Eight of these go into each robot, 800 a year. Four of them hold a gear motor's mounting plate at a fixed distance from the drive rail, with two chains running in the space between.

The faces of plate and rail are 49 mm apart and must stay parallel. An M8 screw passes through the plate and each post into a thread in the rail, and clamps with about 15 kN. From the motor's axis the posts stand at (55, 38), (-55, 38), (-55, -35) and (45, -55) mm. Keep within 24 mm diameter to stay clear of the chains.

At peak the motor's torque and its share of the chain pull put up to 810 N sideways on one post. The joint must neither slip nor gape. It is dry inside the chassis, with some chain grease.

A plain round sleeve does this, turned from 6061 bar, drilled and parted off at 49 mm. What matters is its length, since four posts together set the plate parallel to the rail.

The bore is 9 mm for the M8 screw and the outside 18 mm. After the edge chamfers each end bears on a ring of 17 by 9.6 mm, 155 mm², so 15 kN presses it with 97 MPa. A 14 mm post would leave only 60 mm² and about 250 MPa, close to yield.

The sideways 810 N is held by friction: 0.15 × 15 kN = 2.25 kN. It also bends the post into an S, with 810 × 24.5 = 19.8 N m at each end, or 46 MPa on that ring. This is less than the clamping pressure, so the faces stay shut.

At 18 mm the post keeps well inside the 24 mm allowed beside the chains.

The model, in CadQuery:

```python
"""Motor post."""

import cadquery as cq

TUB_W = 330
SHEET = 3
WALL_Y = TUB_W / 2
RAIL_T = 10
RAIL_Y = WALL_Y - SHEET - RAIL_T
MOTOR_PLATE_Y = 95
MOTOR_PLATE_T = 8
POST_D = 18
POST_L = RAIL_Y - MOTOR_PLATE_Y - MOTOR_PLATE_T
CLEAR = {3: 3.4, 4: 4.5, 5: 5.5, 6: 6.6, 8: 9, 10: 11}
LEAD_IN = 0.5

result = (
    cq.Workplane("XY")
    .circle(POST_D / 2)
    .circle(CLEAR[8] / 2)
    .extrude(POST_L)
    .edges("%CIRCLE")
    .edges(cq.selectors.RadiusNthSelector(-1))
    .chamfer(LEAD_IN)
    .edges("%CIRCLE")
    .edges(cq.selectors.RadiusNthSelector(0))
    .chamfer(0.3)
)
```
